One panel carries nearly all the electronics in a robot's tower, so that they can be wired on the bench and fitted as a unit.

- It is screwed to the front faces of two posts, each 30 wide: M5 at x = ±225, z = 575 and 965. A roof plate lies at z = 994; the space below z = 530 belongs to the battery.
- The cased units stand on its rear face, between the posts. Width × height: computer 190 × 130, two converters 70 × 120, safety controller 250 × 100, lift driver 60 × 90, distribution block 160 × 50, three contactors 50 × 60, fuse 36 × 60. Each has two M4 holes on its upright centre line, 12 further apart than its height.
- Two circuit boards, 100 × 70, on M3 standoffs at 91 × 61: one behind, one in front.
- A camera bracket in front: M4 at x = ±22.5, z = 882.
- Units weigh 4.6 kg and give off heat. 150 a year.

The panel has to be flat, carry heat and hold some thirty small screws. It is laser cut from 5052 aluminium, 480 × 440 mm, reaching over both posts and ending 4 mm under the roof plate.

The thickness of 6 mm is there for the threads. M4 and M3 holes are tapped straight into the plate, so units go on from one side with no nuts behind. One of the camera's screws enters from the front behind the computer, and the full 6 mm keeps it from reaching the case. The plate also spreads the heat of converters and computer, and weighs about 3.4 kg.

The units stand in three rows inside the 420 mm between the posts. Computer and converters are at the top, safety controller, rear board and one contactor in the middle, and lift driver, distribution block, two contactors and fuse at the bottom, nearest the battery. The front board sits at z = 640. Four 5.5 mm holes take the post screws.

CAD program (FreeCAD, mm):

```python
"""Electronics plate, drawn lying flat: y is the height z in the robot, and the rear face lies on z = 0."""

import FreeCAD as App
import Part
from FreeCAD import Vector

CLEAR = {3: 3.4, 4: 4.5, 5: 5.5, 6: 6.6, 8: 9, 12: 13.5}
PANEL_T = 6
PROFILE = 30
PROFILE_X = 225
PANEL_Z, PANEL_SCREW_Z = (550, 990), (575, 965)
CAMERA_BOLTS = 45
BRACKET_SCREW_Z = 882
BOARD = (100, 70)
BOARD_EDGE = 4.5
UPPER_BOARD_AT = (0, 640)
POWER_BOARD_AT = (100, 745)
UNITS = {
    "Computer": ((190, 130, 60), (-95, 880), 17),
    "Converter 24 V": ((70, 120, 40), (70, 890), 2),
    "Converter 12 V": ((70, 120, 40), (155, 890), 2),
    "Safety controller": ((250, 100, 70), (-83, 735), 22),
    "Lift driver": ((60, 90, 35), (-170, 610), 5),
    "Bus block": ((160, 50, 35), (-45, 610), 12),
    "Drive contactor": ((50, 60, 55), (75, 620), 4),
    "Charge contactor": ((50, 60, 55), (130, 620), 4),
    "Main fuse": ((36, 60, 30), (180, 620), 2),
}
SECOND_CONTACTOR_AT = (182, 745)  # in series with the first charge contactor
UNIT_FLANGE = 12
SIDES = (-1, 1)


def grid(dx, dy, x=0, y=0):
    """The corners of a rectangle about x, y."""
    return [(x + i * dx / 2, y + j * dy / 2) for i in SIDES for j in SIDES]


PANEL_SCREWS = [(side * PROFILE_X, z) for side in SIDES for z in PANEL_SCREW_Z]


def board_holes(x=0, y=0):
    return grid(BOARD[0] - 2 * BOARD_EDGE, BOARD[1] - 2 * BOARD_EDGE, x, y)


def unit_holes(size, x=0, y=0):
    return [(x, y + side * (size[1] + UNIT_FLANGE) / 2) for side in SIDES]


UNIT_PLACES = [(piece, at) for piece, (_, at, _) in UNITS.items()] + [("Charge contactor", SECOND_CONTACTOR_AT)]
UNIT_SCREWS = [p for piece, at in UNIT_PLACES for p in unit_holes(UNITS[piece][0], *at)]
BRACKET_SCREWS = [(side * CAMERA_BOLTS / 2, BRACKET_SCREW_Z) for side in SIDES]
PANEL_STANDOFFS = board_holes(*UPPER_BOARD_AT) + board_holes(*POWER_BOARD_AT)


def pierce(shape, points, d):
    """Round holes through the plate."""
    return shape.cut([Part.makeCylinder(d / 2, PANEL_T + 2, Vector(x, y, -1)) for x, y in points])


width = 2 * PROFILE_X + PROFILE
plate = Part.makeBox(width, PANEL_Z[1] - PANEL_Z[0], PANEL_T, Vector(-width / 2, PANEL_Z[0], 0))
plate = plate.makeFillet(6, [e for e in plate.Edges if abs(e.Length - PANEL_T) < 1e-6])
plate = pierce(plate, PANEL_SCREWS, CLEAR[5])
plate = pierce(plate, UNIT_SCREWS + BRACKET_SCREWS, 4)
plate = pierce(plate, PANEL_STANDOFFS, 3)

result = plate
Part.show(result)
```
